Design the piece that leads a stern thruster's push from its duct into an underwater vehicle's shelf. Measure from the thruster's axis and along it from the duct's aft rim. The duct is 312 mm across, with four M6 threads 19 mm either side of the mid-plane at 55 and 85 mm along. Along the piece, the shelf's edge comes no nearer to the axis than 205 mm. The shelf's top lies 7 mm below the axis; from it rise four steel sleeves, 13.94 mm in diameter and 12 mm high, at 234 and 299 mm from the axis and at the same 55 and 85 mm, each with an M10 bolt through it. The push is 930 N, ahead or astern, in sea water, and 24 pieces are needed a year.

A push of 930 N at 234 mm from the first sleeves bends the piece by 218 N m, so I stand its depth along the push: a tongue 56 mm deep and 14 mm thick. At the first pair of holes that gives about 55 MPa, well under the 276 MPa yield of 6061-T6. It is milled from a block, drilled, reamed, anodised and painted. The holes for the sleeves measure 14 mm after anodising and are masked from the paint, since they have only 0.06 mm of play.

The tongue lies flat on the shelf. Its four 14 mm holes fit closely over the sleeves, which carry the load in shear, up to about 1.9 kN on the worst one, so the joint does not hang on bolt friction.

At the duct the tongue widens to a flange 60 mm high, hollowed to a 156 mm radius and 11 mm thick at its middle. The corner between them has a 6.5 mm radius, which eases the stress and just clears the M6 heads.

The model, in build123d:

```python
"""Duct saddle. z runs along the thruster's axis from the duct's aft rim, x from the axis towards the sleeves, and y is up."""

import math
from dataclasses import dataclass, replace
from functools import cache
from build123d import *

SIDES = (-1, 1)
BACKING_PITCH = (65, 30)
SLEEVE_NOSE = (14, 12)
SADDLE_Z, SADDLE_FLANGE, SADDLE_TONGUE, SADDLE_R = (42, 98), 60, 14, (167, 315)
DUCT_R = 156
BELOW = (Align.CENTER, Align.CENTER, Align.MAX)
FORE = (0, 1, 0)


def spot(x, y, z, out, across=None):
    """A place whose z axis points along out."""
    return Location(Plane((x, y, z), across or (FORE if out[0] else (1, 0, 0)), out))


SADDLE_HOLES = [(SADDLE_R[1] - 16 - k * BACKING_PITCH[0], sum(SADDLE_Z) / 2 + s * BACKING_PITCH[1] / 2) for k in (1, 0) for s in SIDES]
PITCH = {3: 0.5, 4: 0.7, 5: 0.8, 6: 1, 8: 1.25, 10: 1.5, 12: 1.75, 16: 2, 20: 1.5, 24: 3}
CLEARANCE = {3: 3.4, 4: 4.5, 5: 5.5, 6: 6.6, 8: 9, 10: 11, 16: 17.5}
HEAD = {3: 5.5, 4: 7, 5: 8.5, 6: 10, 8: 13, 10: 16, 16: 24}
SOCKET = {3: 2.5, 4: 3, 5: 4, 6: 5, 8: 6, 10: 8, 16: 14}
COUNTERBORE = {4: 8, 5: 11, 6: 13, 8: 18, 10: 22}
WASHER = {5: (5.3, 10, 1), 6: (6.4, 12, 1.6), 8: (8.4, 16, 1.6), 10: (10.5, 20, 2), 12: (13, 24, 2.5)}  # ISO 7089
SHOULDERED = {8: (16, 7, 5, 13), 10: (18, 9, 6, 16)}  # ISO 7379: head, its height, socket, thread length
CAP = "ISO4762"
SUNK = "ISO10642"
SHOULDER = "ISO7379"
HERE = Location()


def bore(places, d, depth, start=0, home=HERE):
    """Holes from start above each place, down its axis."""
    with Locations(*[home.inverse() * p * Pos(0, 0, start) for p in places]):
        Cylinder(d / 2, depth, align=BELOW, mode=Mode.SUBTRACT)


@dataclass(frozen=True)
class Screws:
    """A screw pattern. Each place lies on the joint face and points to the head; wall is what the screw passes."""

    head: str
    d: int
    length: int
    wall: float
    places: list
    recess: float = 0
    washer: bool = False

    @property
    def shank(self):
        return self.d

    @property
    def grip(self):
        return self.wall - self.recess + (WASHER[self.d][2] if self.washer else 0)

    @property
    def depth(self):
        return math.ceil(self.length - self.grip + 4 * PITCH[self.d])

    @property
    def floors(self):
        return each(self.places, Pos(0, 0, self.wall - self.recess))

    def on(self, frames):
        return replace(self, places=[f * p for f in frames for p in self.places])

    def clear(self, home=HERE, under=0):
        bore(self.places, CLEARANCE[self.d], self.wall + under, self.wall, home)
        if self.head == SUNK:
            rim, shank = 1.12 * self.d + self.recess, CLEARANCE[self.d] / 2
            with Locations(*[home.inverse() * p * Pos(0, 0, self.wall) for p in self.places]):
                Cone(shank, rim, rim - shank, align=BELOW, mode=Mode.SUBTRACT)
        elif self.recess:
            bore(self.places, COUNTERBORE[self.d], self.recess, self.wall, home)

    def tap(self, home=HERE, depth=None):
        bore(self.places, self.d, depth or self.depth, 0, home)

    def threads(self, home=HERE):
        """The tapped holes of a bought unit."""
        own = [home.inverse() * p for p in self.places]
        return [thread(False, self.d, p.position, (p * Pos(0, 0, -self.depth)).position) for p in own]

    def copies(self):
        return placed(each(self.places, Pos(0, 0, self.grip)), make_screw(self.head, self.d, self.length))


def thread(male, d, start, end):
    return {"male": male, "d": d, "pitch": PITCH[d], "from": [round(v, 3) for v in start], "to": [round(v, 3) for v in end]}


def placed(places, piece):
    return [p * piece for p in places]


def each(frames, *places):
    return [f * p for f in frames for p in places]


DUCT_SCREWS = Screws(CAP, 6, 25, SADDLE_R[0] - DUCT_R, [spot(DUCT_R, b * 19, z, (1, 0, 0)) for b in SIDES for _, z in SADDLE_HOLES[:2]])


def revolved(*outline, mode=Mode.ADD):
    """A body of revolution about z, from (radius, z) corners; a third number rounds that corner."""
    revolve(outlined(Plane.XZ, *outline), Axis.Z, mode=mode)


def outlined(plane, *corners):
    """A sketch from corners; a third number rounds that corner."""
    with BuildSketch(plane) as sketch:
        Polygon(*[c[:2] for c in corners], align=None)
        for u, v, r in [c for c in corners if len(c) == 3]:
            fillet(sketch.vertices().sort_by_distance((u, v, 0))[0], r)
    return sketch.sketch


def hexagon(across, z0, z1, mode=Mode.ADD):
    with BuildSketch(Plane.XY.offset(z0)) as sketch:
        RegularPolygon(across / 2, 6, major_radius=False)
    extrude(sketch.sketch, z1 - z0, mode=mode)


@cache
def make_screw(head, d, length):
    r = d / 2
    shank = [(0, -length), (r - 0.1 * d, -length), (r, 0.1 * d - length)]
    with BuildPart() as screw:
        if head == CAP:
            revolved(*shank, (r, 0), (HEAD[d] / 2, 0), (HEAD[d] / 2, 0.9 * d), (HEAD[d] / 2 - 0.1 * d, d), (0, d))
            hexagon(SOCKET[d], 0.45 * d, d, Mode.SUBTRACT)
        elif head == SHOULDER:
            across, height, socket, threaded = SHOULDERED[d]
            tip = -length - threaded
            revolved((0, tip), (r - 0.1 * d, tip), (r, tip + 0.1 * d), (r, -length), (r + 1, -length), (r + 1, 0), (across / 2, 0), (across / 2, height - 0.8), (across / 2 - 0.8, height), (0, height))
            hexagon(socket, 0.4 * height, height, Mode.SUBTRACT)
        elif head == SUNK:
            revolved(*shank, (r, r - 1.12 * d), (1.12 * d, 0), (0, 0))
            hexagon(SOCKET[d] * 0.8, -0.44 * d, 0, Mode.SUBTRACT)
        else:
            revolved(*shank, (r, 0), (0.875 * d, 0), (0.875 * d, 0.1 * d), (0.7 * d, 0.35 * d), (0.42 * d, 0.55 * d), (0, 0.55 * d))
            hexagon(SOCKET[d] * 0.8, 0.2 * d, 0.55 * d, Mode.SUBTRACT)
    return screw.part


flange, tongue = SADDLE_FLANGE / 2, SADDLE_TONGUE / 2
upper = [(DUCT_R - 10, flange), (SADDLE_R[0], flange), (SADDLE_R[0], tongue, 6.5), (SADDLE_R[1], tongue)]
with BuildPart() as saddle:
    with BuildSketch(Plane.XY.offset(SADDLE_Z[0])):
        add(outlined(Plane.XY, *upper, *[(x, -y, *r) for x, y, *r in reversed(upper)]))
        Circle(DUCT_R, mode=Mode.SUBTRACT)
    extrude(amount=SADDLE_Z[1] - SADDLE_Z[0])
    DUCT_SCREWS.clear(under=5)
    bore([spot(x, tongue, z, FORE) for x, z in SADDLE_HOLES], SLEEVE_NOSE[0], SADDLE_TONGUE)

result = saddle.part
```
